Two of these washers let a desk lamp's shoulder hold any pose, and still turn by hand. At 100 lamps a year we need 200.

Each lies between a drum's end and a hard anodised aluminium hub. All sizes are from the joint's axis. The drum has a 45.9 mm journal through the washer, and its end face is solid out to 57 mm diameter; beyond that come open ribs. A 3 mm steel pin stands 3 mm out of the drum at 25.75 mm radius. It must carry the washer round with the drum, so that only the hub's side slides, and then reach at least 1.6 mm into a groove in the hub, whose ends stop the joint.

Springs press the stack with 146 N. Each washer must hold at least 0.8 N m. Expect ten moves a day for five years, dry, indoors, with no grease and no squeal.

Dry sliding on hard anodising calls for a material that grips evenly and doesn't scratch. Phenolic fibre laminate does this, with a friction coefficient of about 0.3, to be tested along with wear and noise.

The ring is as wide as the drum's solid face allows: 57 mm outside, 46.6 mm inside, which clears the journal by 0.7 mm. Its mean radius is 25.9 mm, so it holds 0.3 x 146 x 0.0259 = 1.13 N m. Pressure is only about 0.2 MPa, which favours a long life.

At 1 mm thick it leaves 2 mm of the pin for the hub's groove. A 3.2 mm hole takes the pin. The washer loads the pin with at most 1.13 / 0.02575 = 44 N, or 15 MPa on the hole's edge. The ring is narrow there, with 0.85 mm left inside the hole.

It is a flat shape, so it is laser-cut from sheet without a die.

The part in CadQuery (millimetres):

```python
"""Shoulder friction washer."""

import cadquery as cq

FIT = 0.1  # off each shaft's diameter
WASHER = 1  # thickness of a friction washer
WASHER_PLAY = 0.6  # over the nominal 46; the journal is FIT smaller, so it has 0.7

root = 57  # diameter under the ribs
journal = 46  # the hub's inner bore
pin = (3, 10)  # the stop pin's diameter and length
pin_radius = (journal + root) / 4

washer = (
    cq.Workplane("XY")
    .circle(root / 2)
    .circle((journal + WASHER_PLAY) / 2)
    .moveTo(pin_radius, 0)
    .circle((pin[0] + 2 * FIT) / 2)
    .extrude(WASHER)
)

result = washer
```
